This housing holds the oil, the bevel gears and the differential of a small robot's rear axle, and passes up to 86 N m of axle torque to the floor. From the axle's centre: a cap closes each side at 50 mm, with a 108 mm spigot 7 mm deep and four M5 screws on a 120 mm circle at 45 degrees; the pinion's carrier seats 72 mm ahead with a 64 mm spigot and four M6 screws on a 78 mm circle, in line with the axle and upright; the floor lies 66 mm below, with M8 screws 44 mm ahead and behind and 40 mm to each side. The ring gear is 102 mm across, a battery tray passes 67 mm above, the tail plate stands 75 mm behind with a 29 mm access hole 12 mm to the right and 20 mm down, the floor has an 18 mm drain hole under the centre, and 150 are needed a year.

Both caps carry the differential's bearings, so their seats must be in line. One 108 mm bore right through does that in a single chucking and leaves 3 mm round the ring gear. At 150 a year I mill the case from a block of 6061-T6, 138 x 132 x 100 mm, and pay for no casting pattern.

The walls are 12 mm at the thinnest, but 18 mm in front: the M6 threads there are 13 mm deep and drilled to 16, which leaves 2 mm before the bore at the two level with the axle. A common drill's point would take 1.5 mm of that, so I finish those two flat at 16 mm with a 5 mm end mill. The M8 threads for the floor sit near the lower corners, where the block is thickest.

The upper rear corner is cut off at 45 degrees by 30 mm, and the breather stands on that slope, under the battery tray. An M20 filler faces the hole in the tail plate; its height sets the oil level. An M10 drain opens downward. Seats and threads are masked before anodising.

The part in CadQuery (millimetres):

```python
"""Gear case. z along the axle, y up."""

import cadquery as cq

CLEARANCE = 115
SHEET = 2
PITCH = {3: 0.5, 4: 0.7, 5: 0.8, 6: 1, 8: 1.25, 10: 1.5, 12: 1.75}
BELLY = CLEARANCE + 7  # height of the robot's floor, its underside; the 7 mm keep a protective plate and the screw heads under it above the ground clearance
FLOOR_Z = BELLY + SHEET
DIFF_Z = 190
CASE_HALF, CASE_FRONT, CASE_R, CASE_BORE, CASE_CHAMFER, CASE_FEET = 50, 72, DIFF_Z - FLOOR_Z, 108, 30, (88, 80)
FILLER, FILLER_AT, DRAIN_PLUG = (20, 1.5, 14, 25, 4), (12, -20), (10, 1, 8, 14, 3)  # DIN 908: thread, pitch, length, collar, its height
CAP_PCD = 120
ADAPTER_SPIGOT = (64, 4)
ADAPTER_PCD = 78


def holes(d, depth, places):
    return places.circle(d / 2).extrude(-depth)


def tapped(d, depth, places):
    """Blind threads, drilled three pitches deeper."""
    pitch = PITCH[d]
    return holes(d, depth, places).union(holes(d - pitch, depth + 3 * pitch, places))


CASE_OUTLINE = [(-CASE_FRONT, -CASE_R + 14), (-CASE_FRONT + 14, -CASE_R), (CASE_R - 14, -CASE_R), (CASE_R, -CASE_R + 14), (CASE_R, CASE_R - CASE_CHAMFER), (CASE_R - CASE_CHAMFER, CASE_R),
                (-CASE_FRONT + 20, CASE_R), (-CASE_FRONT, CASE_R - 20)]
CAP_HOLES = [cq.Workplane(plane, origin=(0, 0, z)).polarArray(CAP_PCD / 2, 45, 360, 4) for plane, z in (("YX", -CASE_HALF), ("XY", CASE_HALF))]
ADAPTER_HOLES = cq.Workplane("ZY", origin=(-CASE_FRONT, 0, 0)).polarArray(ADAPTER_PCD / 2, 0, 360, 4)
FOOT_HOLES = cq.Workplane("XZ", origin=(0, -CASE_R, 0)).rarray(*CASE_FEET, 2, 2)
CASE_THREAD, FOOT_THREAD, PORT_BORE = 13, 14, 24
BREATHER_HOLE = cq.Workplane(cq.Plane(origin=(CASE_R - CASE_CHAMFER / 2, CASE_R - CASE_CHAMFER / 2, 0), xDir=(0, 0, 1), normal=(1, 1, 0)))
FILLER_HOLE = cq.Workplane("YZ", origin=(CASE_R, FILLER_AT[1], -FILLER_AT[0]))  # the filler sets the oil's level and shows the crown wheel's teeth
OIL_DRAIN = cq.Workplane("XZ", origin=(0, -CASE_R, 0))

case = (
    cq.Workplane("XY")
    .polyline(CASE_OUTLINE).close()
    .extrude(CASE_HALF, both=True)
    .faces(">Z").workplane(origin=(0, 0, 0))
    .hole(CASE_BORE)
    .edges("%CIRCLE").chamfer(1)
)
case = case.cut(holes(ADAPTER_SPIGOT[0], CASE_FRONT, cq.Workplane("ZY", origin=(-CASE_FRONT, 0, 0))))
for places in CAP_HOLES:
    case = case.cut(tapped(5, CASE_THREAD, places))
case = case.cut(tapped(6, CASE_THREAD, ADAPTER_HOLES))
case = case.cut(tapped(8, FOOT_THREAD, FOOT_HOLES))
for d, place in ((10, BREATHER_HOLE), (FILLER[0], FILLER_HOLE), (DRAIN_PLUG[0], OIL_DRAIN)):
    case = case.cut(holes(d, PORT_BORE, place))

result = case
```
